- Purpose: close the back of a robotic hand's curved thumb, clamp its hinge strip, and stop it against the palm when opened too far.
- Datum: the hinge; z outward, y across, x toward the grip from the strip's middle plane.
- The thumb's centre line runs through (y, z) = (0, 0), (−4.5, 25), (−27, 44.5) and (−49.5, 49), where a hard nail begins. Half width 13 to 10.6 mm; back at x = −12 to −7.3.
- Seat: x = −0.6. Strip: 18 mm wide, 1.2 mm thick, to z = 14, keyed at 6.3.
- Boss with M2 insert: 6 mm across, top at x = −3.8, at (−6.5, 22.5).
- Peg: 4 mm across, 3 mm high, at (−38, 47). Its distance from the boss varies by 0.3 mm.
- Cord clamp screw: 4 mm head at (−7.5, 32), to x = −2.4. Its 0.5 mm cord comes out of the thumb at (1.6, 27), from a 2 mm channel.
- Spring: 3.5 mm across at x = −4.5, anchored at z = 17.5. Bearing hoods: radius 3.75 mm about the line x = 0.65, z = 0, outside y = ±9.2.
- Palm's stop face: z = −0.05, from x = −3.3 to −12.
- Backward push: 3 N at z = 49. 150 a year.

Two fixed locators 40 mm apart would clash when their distance varies by 0.3 mm. So the boss alone locates the cover, in a 6.4 mm pocket, and the peg only stops it from turning. The peg's slot is 4.4 mm wide and 5.4 mm long and points at the boss, which gives 0.7 mm each way along it and 0.2 mm across.

One M2 screw at the boss also presses a 1.2 mm bead on the strip, squeezing it by 0.15 mm. The hinge end touches the palm only near the back: 3 N × 49 mm over about 10 mm makes 15 N there.

Inside, a tunnel 5 mm wide clears spring and anchor, round reliefs clear the bearing hoods by 0.2 mm, and a pocket to x = −3.2 takes cord and clamp screw.

The curved shell suits printing in PLA. Standing on its hinge end, it keeps a smooth back and an upright tunnel. But beyond about y = −25 its lower side overhangs the bed by 30 mm and more, and rises at less than 45°, near the nail at only about 12°. That side must be printed on supports, and the narrow foot needs a brim.

CAD program (CadQuery, mm):

```python
"""Thumb cover."""

import math
import cadquery as cq

FIT = 0.2  # clearance of printed pieces, a side
LIGAMENT_HALF = 0.6
SQUEEZE, BEAD_WIDTH, COVER_CLEAR = 0.15, 1.2, 0.1  # a cover squeezes its ligament under one bead at each joint and stands clear of the rest
COVER_GAP, COVER_RELIEF = 0.05, 0.5  # covers meet at the back as stops, and stand off at the ligament
CHANNEL_HALF, CHANNEL_TOP, CHANNEL_PAST = 2.5, 6.9, 3.2  # spring tunnel in a cover, and its end beyond the anchor
BOSS_D = 6
THUMB_PIVOT = 0.65
THUMB_KEY = 6.3
THUMB_TAIL = 14
THUMB_BEARING_BACK = 3.1  # the socket's back
THUMB_ANCHOR = 17.5
THUMB_ROWS = [  # out from the hinge, up along it, heading, half width, back, front, fullness of the back
    (-1, 0, 0, 13, 12, 11.5, 2.4), (12, 0.5, 6, 13, 11.5, 11.5, 2.4), (25, 4.5, 26, 13, 11, 11.5, 2.4), (37.5, 14, 48, 12.5, 10.5, 11, 2.4),
    (44.5, 27, 69, 11.5, 9.5, 10, 2.4), (47.7, 41, 79, 11, 8.5, 10.2, 2.4), (49.2, 49.5, 81, 10.6, 7.3, 10.6, 2.6), (49.8, 53.5, 81, 9.6, 6.3, 9.9, 2.8),
    (50.3, 56.5, 81, 7.4, 5.2, 8.2, 3), (50.5, 58.1, 81, 4.8, 4.2, 6.3, 3), (50.7, 59, 81, 1.6, 2.6, 3.8, 2.6)]
THUMB_NAIL = THUMB_ROWS[6]  # where the cover ends
THUMB_SCREW, THUMB_HEAD, THUMB_CLAMP_SCREW, THUMB_PEG = (-6.5, 22.5), 9.8, (-7.5, 32), (-38, 47)
THUMB_PEG_D, THUMB_PEG_HEIGHT, THUMB_PEG_FLOAT = 4, 3, 0.5  # the screw's boss locates the cover; the peg only keeps it from turning, in a slot so much longer each way
CLAMP_HALF = 9
M2_CLEAR = 2.4
M2_RECESS = 4.4
INSERT_LENGTH = 4
COVER_X, BEAD_X = -LIGAMENT_HALF - COVER_CLEAR, SQUEEZE - LIGAMENT_HALF  # underside of a cover, and of its bead


def section(y0, y1, back, mid, front, n_little, n_thumb, n_front):
    """A rounded outline, widest at x = mid. n: 2 is an ellipse's corner, 4 a full one."""
    points = []
    for k in range(36):
        c, s = math.cos(math.radians(10 * k)), math.sin(math.radians(10 * k))
        n = n_front if c > 0 else n_thumb if s > 0 else n_little
        r = (abs(c) ** n + abs(s) ** n) ** (-1 / n)
        points.append(cq.Vector(mid + r * c * (front - mid if c > 0 else mid - back), (y0 + y1) / 2 + r * s * (y1 - y0) / 2, 0))
    return cq.Wire.assembleEdges([cq.Edge.makeSpline(points, periodic=True, parameters=list(range(37)))])


def eased(rows, count):
    """Rows at even steps, on curves through the given ones that never overshoot them."""
    steps = [math.dist(a, b) for a, b in zip(rows, rows[1:])]
    rates = [[(v - u) / h for u, v in zip(a, b)] for a, b, h in zip(rows, rows[1:], steps)]
    slopes = [rates[0], *([2 * p * q / (p + q) if p * q > 0 else 0 for p, q in zip(a, b)] for a, b in zip(rates, rates[1:])), rates[-1]]
    for i in range(count):
        s, k = i * sum(steps) / (count - 1), 0
        while k < len(steps) - 1 and s > steps[k]:
            s, k = s - steps[k], k + 1
        t, h = s / steps[k], steps[k]
        yield [(1 + 2 * t) * (1 - t) ** 2 * a + t * (1 - t) ** 2 * h * p + t * t * (3 - 2 * t) * b + t * t * (t - 1) * h * q
               for a, b, p, q in zip(rows[k], rows[k + 1], slopes[k], slopes[k + 1])]


def digit_skin(rows, count):
    return cq.Solid.makeLoft([section(-half, half, -back, 0, front, n, n, 2.1).moved(cq.Location((0, -rise, z), (1, 0, 0), heading))
                              for z, rise, heading, half, back, front, n in eased(rows, count)])


def block(x, y, z):
    return (
        cq.Workplane("XY")
        .box(x[1] - x[0], y[1] - y[0], z[1] - z[0], centered=False)
        .translate((x[0], y[0], z[0]))
    )


def bead(z):
    """The bead under a cover, in side view from the digit's tip toward its root."""
    return [(x, z + side * BEAD_WIDTH / 2) for x, side in ((COVER_X, 1), (BEAD_X, 1), (BEAD_X, -1), (COVER_X, -1))]


def cover_end(z, side, height):
    return [(COVER_X, z + side * COVER_RELIEF), (-height, z + side * COVER_GAP), (-25, z + side * COVER_GAP)]


NAIL = cq.Location((0, -THUMB_NAIL[1], THUMB_NAIL[0]), (1, 0, 0), THUMB_NAIL[2])

side_view = (
    cq.Workplane("XZ", origin=(0, 20, 0))
    .polyline(cover_end(0, 1, 9) + [(-25, 80), (-LIGAMENT_HALF, 80), (-LIGAMENT_HALF, THUMB_TAIL + 0.5), (COVER_X, THUMB_TAIL)] + bead(THUMB_KEY))
    .close()
    .extrude(90)
)
part = cq.Workplane(obj=digit_skin(THUMB_ROWS, 34)).intersect(side_view)
part = part.cut(block((-20, 20), (-20, 20), (-0.15, 20)).val().moved(NAIL))

spring_tunnel = (
    block((-CHANNEL_TOP, 1), (-CHANNEL_HALF, CHANNEL_HALF), (-1, THUMB_ANCHOR + CHANNEL_PAST))
    .edges("|Z and <X")
    .fillet(1.2)
)
part = part.cut(spring_tunnel)

for y0 in (-15, CLAMP_HALF):  # clear of the sockets' hoods, and the bead kept to the ligament
    y1 = y0 + 15 - CLAMP_HALF
    hood = (
        cq.Workplane("XZ", origin=(THUMB_PIVOT, y1, 0))
        .circle(THUMB_BEARING_BACK + THUMB_PIVOT + FIT)
        .extrude(y1 - y0)
    )
    part = part.cut(hood).cut(block((COVER_X, 0), (y0, y1), (0, THUMB_KEY + BEAD_WIDTH)))

boss = (
    cq.Workplane("YZ", origin=(-THUMB_HEAD + 10 - INSERT_LENGTH, *THUMB_SCREW))
    .circle(BOSS_D / 2 + FIT)
    .extrude(10)
)
part = part.cut(boss)

# the peg's slot points at the boss
peg_plane = cq.Plane(
    origin=(-LIGAMENT_HALF, *THUMB_PEG),
    xDir=(0, THUMB_PEG[0] - THUMB_SCREW[0], THUMB_PEG[1] - THUMB_SCREW[1]),
    normal=(-1, 0, 0),
)
peg_slot = (
    cq.Workplane(peg_plane)
    .slot2D(2 * THUMB_PEG_FLOAT + THUMB_PEG_D + 2 * FIT, THUMB_PEG_D + 2 * FIT)
    .extrude(THUMB_PEG_HEIGHT + 0.3, both=True)
)
part = part.cut(peg_slot)

# room for the cord and its clamp
y, z = THUMB_CLAMP_SCREW
clamp_room = (
    cq.Workplane("YZ", origin=(-3.2, 0, 0))
    .polyline([(3.6, 24.6), (3.6, 29), (y, z + 4.5), (y - 4.5, z + 1), (y - 1.5, z - 4.5), (0, 24.6)])
    .close()
    .extrude(3.2)
    .edges("|X")
    .filter(lambda e: e.Center().y < -1)
    .fillet(2)
    .edges("|X")
    .filter(lambda e: e.Center().y > -1)
    .fillet(1)
)
part = part.cut(clamp_room)

# Recess, seat and clearance hole of an M2 screw
seat = (M2_RECESS - M2_CLEAR) / 2
countersink = (
    cq.Workplane("XY", origin=(-THUMB_HEAD, *THUMB_SCREW))
    .polyline([(-12, 0), (-12, M2_RECESS / 2), (0, M2_RECESS / 2), (seat, M2_CLEAR / 2), (10, M2_CLEAR / 2), (10, 0)])
    .close()
    .revolve(360, (0, 0, 0), (1, 0, 0))
)
part = part.cut(countersink)

result = part
```
